Between the steering stem and the drive wheel unit of a pedestrian lifter goes one plate, 150 a year. The stem's foot is 50 mm in diameter and stands at the plate's centre. The drive unit's flat top is 190 x 160 mm, with M10 threads 78 mm to each side and 55 mm ahead of and behind the stem's axis. The chassis passes 25 mm above that top, or 20 mm within 40 mm of the axis, and bolt heads must clear it at every steering angle. The wheel pushes or brakes with up to 2.7 kN at the floor, 315 mm below the plate. The drive's cables must be held by a P-clip under the plate, 150 mm ahead of the axis, with its M6 screw 20 mm to the right as seen from the front. Expect water and dirt from the wheel.

The plate copies the drive unit's 190 x 160 mm top and is 12 mm thick. With 6.4 mm hexagon heads on it, 18.4 mm of the 25 mm is used. The wheel's push makes 2.7 kN x 0.315 m = 0.85 kN m, or 7.7 kN on each pair of bolts 110 mm apart. The plate bends most round the stem's edge, where all of that moment passes through a 50 mm circle: about 850,000 / (pi x 50) = 5,400 N mm on each mm, or 6 x 5,400 / 12² = 225 MPa. S355 yields at 355 MPa, so it carries the greatest push with a factor of 1.6, and it welds to the stem, which sits in a 50.3 mm hole. As drawn it won't last, though. Between pushing and braking the stress at that weld turns round, a swing of 450 MPa, and even a weld right through the plate (fatigue class 71) stands that only 2,000,000 x (71 / 450)³ = 7,900 times. The plate must be 16 mm thick: the swing falls to 253 MPa, which the weld stands 44,000 times, or 350,000 times at half the push. With the bolt heads that uses 22.4 mm of the 25 mm, and leaves 4 mm near the axis, so the weld may stand 3 mm above the plate. Rather than add a bracket for the cables, I let the laser cut a tongue in the same outline. It tapers to 50 mm at its end, 162 mm ahead of the axis, and has the M6 thread for the clip.

The part in FreeCAD (millimetres):

```python
"""Steering plate."""

import FreeCAD as App
import Part
from FreeCAD import Vector

WELD_GAP = 0.3  # in a cut hole round a welded hub
CLEAR = {5: 5.5, 6: 6.6, 8: 9, 10: 11, 12: 13.5, 16: 17.5, 20: 22}  # ISO 273 medium
STEER_PLATE = (190, 160, 12)
DRIVE_BOLTS = [(x, y) for x in (-78, 78) for y in (-55, 55)]
CLIP_Y = -150
CLIP_SCREW_X = 20


def holes(d, *spots):
    """Makes round holes."""
    return [Part.makeCylinder(d / 2, STEER_PLATE[2] + 2, Vector(x, y, -1)) for x, y in spots]


length, width, thickness = STEER_PLATE
plate = Part.makeBox(length, width, thickness, Vector(-length / 2, -width / 2, 0))
plate = plate.makeFillet(20, [e for e in plate.Edges if e.BoundBox.ZLength > thickness / 2])

corners = [(-45, 0), (-15, CLIP_Y - 12), (CLIP_SCREW_X + 15, CLIP_Y - 12), (45, 0)]
points = [Vector(x, y, 0) for x, y in corners]
tongue = Part.Face(Part.makePolygon(points + points[:1])).extrude(Vector(0, 0, thickness))
tongue = tongue.makeFillet(10, [e for e in tongue.Edges
                                if e.BoundBox.ZLength > thickness / 2 and e.CenterOfMass.y < CLIP_Y])

part = plate.fuse(tongue).removeSplitter()
part = part.cut(
    holes(6, (CLIP_SCREW_X, CLIP_Y))
    + holes(50 + WELD_GAP, (0, 0))
    + holes(CLEAR[10], *DRIVE_BOLTS)
)

result = part
Part.show(result)
```
